The right hand holds a 1.3 kg sextant by this grip, which sits on the ends of two 8 mm pillars, 93 mm apart between centres and tapped M4 to 9.5 mm deep. The pillars' ends lie 18 mm above the table when the instrument rests on its feet, and the grip must not touch the table. One of the feet stands in line with the pillars, 14 mm from the nearer one's centre; it is 9 mm thick level with the pillars' ends and tapers to 6 mm at the table, and the grip must clear it too. It sees 100 N, sideways or toward the instrument, as well as wet hands and salt air; the yearly need is 600.

Wood is warm in the hand and suits a traditional instrument. I choose rosewood, routed, drilled and oiled, with the grain along its length.

At 16 mm thick the grip leaves 2 mm over the table. It is 34 mm wide and 112.5 mm long, with 5 mm rounded edges for the palm. Its rounder end stops 1.4 mm short of the foot. With 100 N at mid-span the bending stress is about 100 x 93/4 / (34 x 16²/6) = 1.6 MPa, little for hardwood.

There are no threads in the wood. Two 4.5 mm holes let M4 screws pass through into the pillars. Counterbores 9 mm wide and 4 mm deep sink the heads below the surface, clear of hand and table, and leave 12 mm of wood under them. If one 8 mm pillar took the full 100 N, it would press with about 3 MPa.

The model, in FreeCAD:

```python
"""Handle. z = 0 is its underside, 2 mm over the table, and z counts up toward the pillars; x and y count from the axis of the foot next to it."""

import FreeCAD as App
import Part
from FreeCAD import Vector

PILLARS = [(0, -14), (0, -107)]
HANDLE_W, HANDLE_T, HANDLE_ENDS, HANDLE_EDGE = 34, 16, (-5.5, -118), 5
HANDLE_CORNER, HANDLE_BORE, HANDLE_SINK = 10, 9, 4  # counterbores for the screws
CLEAR = {2: 2.2, 3: 3.2, 4: 4.5}  # clearance holes for M2, M3 and M4 screws


def is_level(edge):
    return abs(edge.Vertexes[0].Z - edge.Vertexes[-1].Z) < 1e-4


def upright_edges(shape, y):
    return [e for e in shape.Edges if not is_level(e) and abs(e.CenterOfMass.y - y) < 1e-4]


w, (top, bottom) = HANDLE_W / 2, HANDLE_ENDS
handle = Part.makeBox(HANDLE_W, top - bottom, HANDLE_T, Vector(-w, bottom, 0))
handle = handle.makeFillet(HANDLE_CORNER, upright_edges(handle, bottom))
handle = handle.makeFillet(w - 1, upright_edges(handle, top))
handle = handle.makeFillet(HANDLE_EDGE, [e for e in handle.Edges if is_level(e)])

for x, y in PILLARS:
    hole = Part.makeCylinder(CLEAR[4] / 2, HANDLE_T, Vector(x, y, 0))
    bore = Part.makeCylinder(HANDLE_BORE / 2, HANDLE_SINK, Vector(x, y, 0))
    handle = handle.cut(hole).cut(bore)

result = handle
Part.show(result)
```
